On a trolling motor the user sets the propeller's depth by sliding a shaft through the steering gear. This part grips the shaft, hangs it on the gear and turns it.

Requirements:
- The shaft is a smooth glass-fibre tube of 28.6 mm.
- Below is a driving ring, 42 mm across. From its face (z = 0) rise eight dogs, 9 mm high, with roofs pointed at 40 degrees and a 31 mm clear bore. Engage them from any heading, with little play.
- Carry 100 N of weight and pass 6 N m to the shaft.
- Grip and release by hand, with a wing knob whose M6 bolt stands 25 mm out of its 13 mm foot, and a plain M6 nut.
- At the deepest setting the motor's head rests on top.
- Salt water and sun. 20,000 a year.

Torque and weight together ask for about 430 N of friction at the shaft's surface. At a friction of 0.15 a collar that wraps the shaft needs some 460 N in its bolt, which fingers can give. So the part is a slit ring that the bolt draws shut.

It is moulded in PA6-GF30, strong enough for the dogs and able to flex at a 3 mm slit. The bore is 28.7 mm at the bolt's height and opens by 0.5 degrees toward both ends, so two slides can form it.

Eight dogs point down with the same 40 degree roofs, which turn the shaft home as it drops; 0.2 mm at each flank keeps the steering play near 1 degree. The ears carry the bolt 24 mm from the axis. One has a hexagonal pocket that stops the nut from turning. Flanges of 42 mm at both ends stiffen the ring, and the upper one gives the head a seat.

The model, in FreeCAD:

```python
"""Depth collar. The slit and its ears point to +x; the nut's pocket is on -y."""

import math
import FreeCAD as App
import Part
from FreeCAD import Vector

DRAFT = 1
CLEAR = {3: 3.4, 4: 4.5, 5: 5.5, 6: 6.6}  # clearance holes, ISO 273
COLLAR_D, COLLAR_BODY, COLLAR_BORE, COLLAR_FLANGE_T = 42, 37.5, 28.7, 4
DRIVE_TOP = 124
DOGS, DOG_H, DOG_BORE, DOG_PLAY, DOG_ROOF, DOG_LAND = 8, 9, 31, 0.2, 40, 0.6  # play at each flank; the roofs turn the shaft home from any heading
COLLAR_TOP = 170
EAR_AT, EAR_R, EAR_T, COLLAR_SLIT, NUT_POCKET = (24, 150), 11, 4.5, 3, 5
SIDES = (1, -1)

ORIGIN, Z = Vector(0, 0, 0), Vector(0, 0, 1)
LEVEL = App.Placement()
ACROSS = App.Placement(ORIGIN, App.Rotation(Vector(1, 0, 0), 90))  # sketches in the side view; they extrude toward the right side, -y
ALONG = App.Placement(ORIGIN, App.Rotation(Vector(1, 1, 1), 120))  # sketches in the end view; they extrude toward +x


def tan(degrees):
    return math.tan(math.radians(degrees))


def polar(radius, degrees):
    return radius * math.cos(math.radians(degrees)), radius * math.sin(math.radians(degrees))


def around(points):
    return zip([points[-1], *points[:-1]], points, [*points[1:], points[0]])


def outline(points):
    """A face from corners (u, v) or (u, v, radius)."""
    runs = []
    for before, here, after in around(points):
        corner, radius = Vector(*here[:2]), here[2] if len(here) > 2 else 0
        if not radius:
            runs.append([corner])
            continue
        back = (Vector(*before[:2]) - corner).normalize()
        on = (Vector(*after[:2]) - corner).normalize()
        half = back.getAngle(on) / 2
        reach = radius / math.tan(half)
        middle = (back + on).normalize() * (radius / math.sin(half) - radius)
        runs.append([corner + back * reach, corner + middle, corner + on * reach])
    edges = []
    for _, run, following in around(runs):
        if len(run) == 3:
            edges.append(Part.Arc(*run).toShape())
        if (following[0] - run[-1]).Length > 1e-6:
            edges.append(Part.LineSegment(run[-1], following[0]).toShape())
    return Part.Face(Part.Wire(edges))


def inset(points, by):
    """The corners of an outline that lies so far inside another."""
    way = math.copysign(1, sum(a[0] * b[1] - b[0] * a[1] for _, a, b in around(points)))
    moved = []
    for before, here, after in around(points):
        a = (Vector(*here[:2]) - Vector(*before[:2])).normalize()
        b = (Vector(*after[:2]) - Vector(*here[:2])).normalize()
        shift = Vector(-a.y - b.y, a.x + b.x, 0) * (way * by / (1 + a.dot(b)))
        radius = here[2] if len(here) > 2 else 0
        moved.append((here[0] + shift.x, here[1] + shift.y, radius and max(radius - by * way * math.copysign(1, a.cross(b).z), 0.3)))
    return moved


def drafted(points, start, end, draft=DRAFT, on=LEVEL):
    """An outline extruded from one height to another, narrowing by the draft as it goes."""
    foot = outline(points).translated(Z * start)
    if draft:
        head = outline(inset(points, abs(end - start) * tan(draft))).translated(Z * end)
        solid = Part.makeLoft([foot.OuterWire, head.OuterWire], True, True)
    else:
        solid = foot.extrude(Z * (end - start))
    return solid.transformed(on.toMatrix())


def peg(d, start, end, draft, at=(0, 0), on=LEVEL):
    """A boss or hole that is d across at its start and narrows by the draft toward its end."""
    length = abs(end - start)
    cone = Part.makeCone(d / 2, d / 2 - length * tan(draft), length, Vector(*at, start), Z * math.copysign(1, end - start))
    return cone.transformed(on.toMatrix())


def turned(points):
    """Corners (radius, z) revolved about z."""
    return outline(points).transformed(ACROSS.toMatrix()).revolve(ORIGIN, Z, 360)


def hexagon(across_flats):
    return [polar(across_flats / math.sqrt(3), 60 * k) for k in range(6)]


def dogs(start, end, turn):
    """A ring of dogs with radial flanks and pointed roofs. The draft of the flanks is part of their play."""
    half, reach, fall = 90 / DOGS, COLLAR_D * 0.6, math.copysign(tan(DOG_ROOF), start - end)
    wedge = inset([(0, 0), polar(reach, -half), polar(reach, half)], (DOG_PLAY - DOG_H * tan(DRAFT)) / 2)
    roof = [(DOG_LAND / 2, end), (reach, end + fall * (reach - DOG_LAND / 2)), (-reach, end + fall * (reach - DOG_LAND / 2)), (-DOG_LAND / 2, end)]
    dog = drafted(wedge, start, end)
    dog = dog.common(drafted(roof, 0, reach, 0, ALONG))
    dog = dog.common(peg(COLLAR_D, start, end, DRAFT))
    dog = dog.cut(peg(DOG_BORE, start, end, -DRAFT)).Solids[0]
    return [dog.rotated(ORIGIN, Z, turn + 360 * k / DOGS) for k in range(DOGS)]


COLLAR_L, EAR = COLLAR_TOP - DRIVE_TOP, (EAR_AT[0], EAR_AT[1] - DRIVE_TOP)
EAR_FACE = COLLAR_SLIT / 2 + EAR_T


def collar_bore():
    """Narrowest at the clamp screw."""
    r = COLLAR_BORE / 2
    return turned([(0, -1), (r + (EAR[1] + 1) * tan(0.5), -1), (r, EAR[1]), (r + (COLLAR_L + 1 - EAR[1]) * tan(0.5), COLLAR_L + 1), (0, COLLAR_L + 1)])


def collar_slit():
    half = COLLAR_SLIT / 2
    return drafted([(-half - 0.25, -1), (half + 0.25, -1), (half, EAR[1]), (half + 0.2, COLLAR_L + 1), (-half - 0.2, COLLAR_L + 1), (-half, EAR[1])], 0, 40, 0, ALONG)


r, body = COLLAR_D / 2, COLLAR_BODY / 2
ear = [(10, DOG_H + 2), (EAR[0] + EAR_R, EAR[1] - EAR_R + 3, EAR_R - 4), (EAR[0] + EAR_R, EAR[1] + EAR_R - 1, EAR_R - 4), (10, COLLAR_L - 1)]
web = [(0, EAR[1] - 1.3), (EAR[0] - 5, EAR[1] - 1.3), (EAR[0] - 5, EAR[1] + 1.3), (0, EAR[1] + 1.3)]
nut = [(EAR[0] + y, EAR[1] + x) for x, y in hexagon(10.2)]

collar = turned([(0, DOG_H), (r, DOG_H), (r, DOG_H + COLLAR_FLANGE_T - 0.5, 0.8), (body, DOG_H + COLLAR_FLANGE_T), (body, COLLAR_L - COLLAR_FLANGE_T), (r, COLLAR_L - COLLAR_FLANGE_T + 0.5, 0.8), (r, COLLAR_L, 1), (0, COLLAR_L)])
collar = collar.fuse(dogs(DOG_H, 0, 180 / DOGS)).removeSplitter()
collar = collar.fuse([drafted(web, 0, side * (EAR_FACE + NUT_POCKET - 0.3), 1, ACROSS) for side in SIDES]).removeSplitter()
collar = collar.fuse([drafted(ear, 0, side * EAR_FACE, 2, ACROSS) for side in SIDES]).removeSplitter()
collar = collar.fuse([peg(d, 0, side * (EAR_FACE + NUT_POCKET), 2, EAR, ACROSS) for side, d in zip(SIDES, (16, 13.5))]).removeSplitter()
collar = collar.cut(drafted(nut, EAR_FACE, EAR_FACE + NUT_POCKET + 4, -0.5, ACROSS))
collar = collar.cut([collar_bore(), collar_slit(), *(peg(CLEAR[6], 0, side * 20, -0.5, EAR, ACROSS) for side in SIDES)])

result = collar.removeSplitter()
Part.show(result)
```
